Each glass diffusion cell sits in a block with a membrane on top and a ring-shaped donor chamber over that. Something must press the donor down evenly, and release it without coming off the block.

From the cell's axis at the block's top face:
- Donor: flange 25 mm across, its top 2.2 mm above the block with a thin membrane and higher with a thick one. Above it is a 19 mm neck.
- M4 thumb screw into the block, 25 mm behind the axis; by hand it pulls about 250 N.
- Silicone sleeve round the screw, between block and clamp: 7 mm across, 12 mm long when free. It lifts the loosened clamp.
- The block's top runs back to 40 mm behind the axis.
- Width: 30 mm at most, as neighbouring cells swing past.
- The donor must lift straight out once the screw is loosened.
- Wetted with buffer, alcohol and creams; cleaned daily.
- 720 a year.

Membranes differ in thickness, so the clamp has to rock. I make it a strap that stands on a heel at the back and ends in two toes on the donor's flange, level with its axis. Whatever the height, the toes press across the middle and the donor does not tip.

It is 2 mm stainless 304, laser cut, bent twice and tumbled, 28 mm wide. A 20 mm notch clears the neck by 0.5 mm a side.

The screw stands 13 mm from the heel and 25 mm from the toes, so 250 N gives 250 x 13 / 38 = 86 N on the donor. The strap is weakest beside the screw, at 86 x 25 / 15.7 = 137 MPa, below this steel's yield of about 205.

The screw's hole is a slot with 10 mm of travel. Loosened, the strap slides back until its toes are clear of the flange, and the donor lifts out. The heel passes the block's back edge on the way, so the screw is loosened until the sleeve has lifted the heel off the block.

The model, in CadQuery:

```python
"""Cell clamp. The origin is on the cell's axis, 42 mm above the block's top face; the heel is toward -X."""

import cadquery as cq

MEMBRANE_Z = -48
MEMBRANE_T = 0.2
TOOTH = 28
BLOCK_Z = (-108, -42)
BLOCK_BACK = -40
DONOR_FLANGE = 8
DONOR_NECK = 19
CLAMP_X, CLAMP_T, CLAMP_TOE, CLAMP_SLIDE = -25, 2, 9, 10
CLAMP_TOP = MEMBRANE_Z + MEMBRANE_T + DONOR_FLANGE + CLAMP_TOE
CLEARANCE = {2.5: 2.9, 3: 3.4, 4: 4.5, 5: 5.5, 6: 6.6}


def make_cell_clamp():
    """A strap that stands on its heel; its two toes press the donor's flange across its axis, whatever the membrane's thickness. Loosened, it slides back clear of the donor."""
    heel = BLOCK_BACK + 1
    toe = CLAMP_T / 2
    height = CLAMP_TOP - BLOCK_Z[1]
    inner, outer = CLAMP_T, 2 * CLAMP_T  # bend radii

    strap = (
        cq.Workplane("XZ")
        .moveTo(toe, CLAMP_TOP - CLAMP_TOE)
        .lineTo(toe, CLAMP_TOP - outer)
        .tangentArcPoint((-outer, outer))
        .lineTo(heel + outer, CLAMP_TOP)
        .tangentArcPoint((-outer, -outer))
        .lineTo(heel, BLOCK_Z[1])
        .lineTo(heel + CLAMP_T, BLOCK_Z[1])
        .lineTo(heel + CLAMP_T, CLAMP_TOP - CLAMP_T - inner)
        .tangentArcPoint((inner, inner))
        .lineTo(toe - CLAMP_T - inner, CLAMP_TOP - CLAMP_T)
        .tangentArcPoint((inner, -inner))
        .lineTo(toe - CLAMP_T, CLAMP_TOP - CLAMP_TOE)
        .close()
        .extrude(TOOTH / 2, both=True)
    )

    slot = (
        cq.Workplane("XY", origin=(CLAMP_X + CLAMP_SLIDE / 2, 0, BLOCK_Z[1]))
        .slot2D(CLAMP_SLIDE + CLEARANCE[4], CLEARANCE[4])
        .extrude(height)
    )

    back = -DONOR_NECK / 2 - 0.5
    neck = (
        cq.Workplane("XY", origin=(back, 0, BLOCK_Z[1]))
        .box(TOOTH - back, DONOR_NECK + 1, height, centered=(False, True, False))
        .edges("|Z")
        .fillet(6)
    )
    return strap.cut(slot).cut(neck)


result = make_cell_clamp()
```
